This cover closes one end of a vibrating exciter and carries the hydraulic motor that drives its rotor. Datum: the cover's inner face, which lies on a bearing retainer.

- Retainer: 210 mm across, with four M14 bolts on a 180 mm circle at 45° to the motor's bolt line. In its 90 mm bore sits the bearing's outer ring, 4 mm below the datum, which must be kept from moving out. Inside 78 mm the bearing turns.
- Motor: pilot 101.6 mm across and 9.5 mm long, two M12 × 35 bolts 146 mm apart through a 14 mm flange with 2.5 mm washers. The shaft reaches 41 mm from the flange.
- Rotor: its 40 mm end stands 10 mm out past the datum. A splined socket runs 29 mm in from that end, and the motor's shaft must fill most of it.
- Oil splashes inside, and both joints must be tight. O-rings of 5 mm cord are in stock, 110 and 75 mm inside.
- 300 a year, for mud and rain

The spline sets the thickness. At 24 mm the motor's shaft ends 17 mm below the datum, so it fills 27 of the socket's 29 mm and doesn't touch the bottom.

A rim 3.9 mm high and 89.9 mm across enters the retainer and stops 0.1 mm short of the bearing's outer ring. It shuts the ring in, yet the cover still seats on its face. The rim is hollow to 78 mm to clear the rollers.

Outside, a 101.65 mm bore centres the motor. It is 10 mm deep for a 9.5 mm pilot, so the flange seats first. The O-ring groove in its floor allows for that half millimetre, and both rings have 4 mm of room, a squeeze of a fifth. The M12 threads run right through, but they come out beyond the inner O-ring, so no oil reaches them.

The cover is S355, turned in two chuckings, the second in soft jaws so that rim and pilot bore run true. Then it is drilled in a jig and its grooves are milled.

The model, in FreeCAD:

```python
"""Motor cover."""

import math

import FreeCAD as App
import Part
from FreeCAD import Vector

M12 = (12, 1.75)
M14_HOLE = 15
SEAT_X = 94
GROOVE_W = 6.5
GROOVE_H = 4
COVER_SEAL = 110
MOTOR_SEAL = 75
COVER_D, COVER_T, COVER_CIRCLE, RETAINER_T, EDGE = 210, 24, 180, 23, 1
COVER_X = SEAT_X + RETAINER_T
BEARING_D = 90
BEARING_W = 33
BEARING_X = 80
LIP_D = 78
SLIP = 0.1
RIM_D, RIM_L = BEARING_D - SLIP, COVER_X - BEARING_X - BEARING_W - SLIP  # the cover's rim shuts the outer ring in
PILOT_L = 9.5
PILOT_BORE = 101.65
PILOT_BORE_L = 10
MOTOR_PITCH = 146
SHAFT_HOLE = 50
MOTOR_HOLES = [(u * MOTOR_PITCH / 2, 0) for u in (-1, 1)]


def ring(bore, d, length, start=0):
    base = Vector(0, 0, start)
    return Part.makeCylinder(d / 2, length, base).cut(Part.makeCylinder(bore / 2, length, base))


def through_hole(d, x=0, y=0):
    return Part.makeCylinder(d / 2, COVER_T + RIM_L + 2, Vector(x, y, -RIM_L - 1))


def make_blind_cover():
    disc = Part.makeCylinder(COVER_D / 2, COVER_T)
    rim = Part.makeCylinder(RIM_D / 2, RIM_L, Vector(0, 0, -RIM_L))
    body = disc.fuse(rim)
    end_edges = [
        e for e in body.Edges
        if abs(e.CenterOfMass.z + RIM_L) < 1e-4 or abs(e.CenterOfMass.z - COVER_T) < 1e-4
    ]
    body = body.makeChamfer(EDGE, end_edges)

    cuts = [
        Part.makeCylinder(LIP_D / 2, RIM_L, Vector(0, 0, -RIM_L)),
        ring(COVER_SEAL, COVER_SEAL + 2 * GROOVE_W, GROOVE_H),
    ]
    for angle in (45, 135, 225, 315):
        a = math.radians(angle)
        cuts.append(through_hole(M14_HOLE, COVER_CIRCLE / 2 * math.cos(a), COVER_CIRCLE / 2 * math.sin(a)))
    for tool in cuts:
        body = body.cut(tool)
    return body


result = make_blind_cover()
result = result.cut(through_hole(SHAFT_HOLE))
result = result.cut(Part.makeCylinder(PILOT_BORE / 2, PILOT_BORE_L, Vector(0, 0, COVER_T - PILOT_BORE_L)))
result = result.cut(ring(MOTOR_SEAL, MOTOR_SEAL + 2 * GROOVE_W, GROOVE_H, COVER_T - PILOT_L - GROOVE_H))
for x, y in MOTOR_HOLES:
    result = result.cut(through_hole(M12[0], x, y))
result = result.removeSplitter()
Part.show(result)
```
